An electrical cabinet in the side of a large vehicle needs a door that swings open by 180 degrees. Taking distances from the hinge axis and heights from the floor, the neighbouring panels end 2 mm behind the axis and 1252 mm ahead of it, a rubber strip limits the height to 606, and the frame's opening runs from 12 to 1173 and from 210 to 598. The panels start at a height of 180, and the frame, close behind them, at 190. Two bought hinges at heights of 240 and 552 have M5 holes 25 mm from the axis and 15 above and below, with the axis 8 mm in front of the door's face; two quarter-turn latches with a 22 mm body sit at 1155, at 240 and 560. The door carries its own weight, is opened by hand, and six are needed a year.

At six a year, a folded sheet is enough. The door is 3 mm S235, laser cut, 1246 mm wide and 424 high, from 180 to 604. That leaves 4 mm to the panel at each end and 2 mm under the rubber strip.

A 25 mm lip along the bottom, folded inward, stiffens the long free edge. It passes 7 mm under the frame. As the door opens, the lip swings away from the panel behind the hinge.

It weighs about 13 kg, with its centre 625 mm from the axis. Over 312 mm between the hinges, that pulls with 13 x 9.81 x 625 / 312 = 255 N, little for two M5 screws. Sheet of 3 mm holds under four turns of an M5 thread, so the four hinge holes are plain, 5.5 mm, for screws with nuts.

The latch holes are 22.3 mm. The sheet's edges are broken by 0.5 mm all round, on both sides and at the corners. With only the outer face and the lip's long edges broken, the back edges at the top and both ends and the lip's two ends would stay sharp, where a hand that swings the door can grip them.

The part in build123d (millimetres):

```python
"""Door. x runs from its middle toward the hinge axis, which is at x = 625; y is the height above the floor; z points outward from the inner face.

Values named _U run along the vehicle, with the hinge axis at 2390.
"""

from build123d import *

SKIRT_Z = 180
EDGE_BREAK = 0.5  # ground all round the sheet, on both sides and at the corners
PANEL_T, PANEL_TOP, PANEL_LIP, PANEL_GAP = 3, 604, 25, 2
DOOR_U = 1140
HINGE_U = 2390
HINGE_Z = (240, 552)
HINGE_SCREWS = [(25, -15), (25, 15)]
LATCH_U = 1235
LATCH_Z = (240, 560)
BUTTON_HOLE = 22.3
CLEAR = {3: 3.2, 4: 4.5, 5: 5.5, 6: 6.6, 8: 9, 10: 11, 12: 13.5, 16: 17.5, 20: 22}
ORIGIN = [(0, 0)]


def around(centre, points):
    return [(centre[0] + x, centre[1] + y) for x, y in points]


def boss(d, z0, z1, at=ORIGIN, plane=Plane.XY, mode=Mode.ADD):
    """Cylinders from z0 to z1 above a plane."""
    with Locations(*[plane * Pos(x, y, (z0 + z1) / 2) for x, y in at]):
        Cylinder(d / 2, abs(z1 - z0), mode=mode)


def bore(d, z0, z1, at=ORIGIN, plane=Plane.XY):
    boss(d, z0, z1, at, plane, Mode.SUBTRACT)


def folded(line, t, radius, plane):
    """The section of a bent sheet whose metal lies to the left of a line."""
    path = [Vector(p) for p in line]
    ways = [(b - a).normalized() for a, b in zip(path, path[1:])]
    lefts = [Vector(-w.Y, w.X) for w in ways]
    shifts = [lefts[0], *((a + b) / (1 + a.dot(b)) for a, b in zip(lefts, lefts[1:])), lefts[-1]]
    back = [p + shift * t for p, shift in zip(path, shifts)]
    with BuildSketch(plane) as sketch:
        Polygon(*path, *reversed(back), align=None)
        for k in range(1, len(path) - 1):
            inner, outer = (back[k], path[k]) if ways[k - 1].cross(ways[k]).Z > 0 else (path[k], back[k])
            fillet(sketch.vertices().sort_by_distance(inner)[0], radius)
            fillet(sketch.vertices().sort_by_distance(outer)[0], radius + t)
    return sketch.sketch


FIXED_LEAF_SCREWS = [screw for z in HINGE_Z for screw in around((HINGE_U, z), HINGE_SCREWS)]
DOOR_LEAF_SCREWS = [(2 * HINGE_U - u, z) for u, z in FIXED_LEAF_SCREWS]


def with_broken_edges(folded_piece):
    """Both sides of the sheet's outline, and its four corners."""
    with BuildPart() as part:
        add(folded_piece)
        first_end, *_, last_end = part.faces().sort_by(Axis.X)
        top, lip = part.faces().sort_by(Axis.Y)[-1], part.faces().sort_by(Axis.Z)[0]
        long_edges = [edge for face in (top, lip) for edge in face.edges().filter_by(Axis.X)]
        chamfer([*first_end.edges(), *last_end.edges(), *long_edges], EDGE_BREAK)
    return part.part


def panel(u0, u1):
    """A side panel about its own middle, with a lip folded in along the bottom."""
    line = [(PANEL_TOP, PANEL_T), (SKIRT_Z, PANEL_T), (SKIRT_Z, PANEL_T - PANEL_LIP)]
    with BuildPart() as part:
        extrude(folded(line, PANEL_T, PANEL_T, Plane.YZ), (u1 - u0) / 2 - PANEL_GAP, both=True)
    return part.part


DOOR_MIDDLE = (DOOR_U + HINGE_U) / 2


def folded_door():
    with BuildPart() as part:
        add(panel(DOOR_U, HINGE_U))
        bore(BUTTON_HOLE, 0, PANEL_T, [(LATCH_U - DOOR_MIDDLE, z) for z in LATCH_Z])
        bore(CLEAR[5], 0, PANEL_T, around((-DOOR_MIDDLE, 0), DOOR_LEAF_SCREWS))
    return part.part


result = with_broken_edges(folded_door())
```
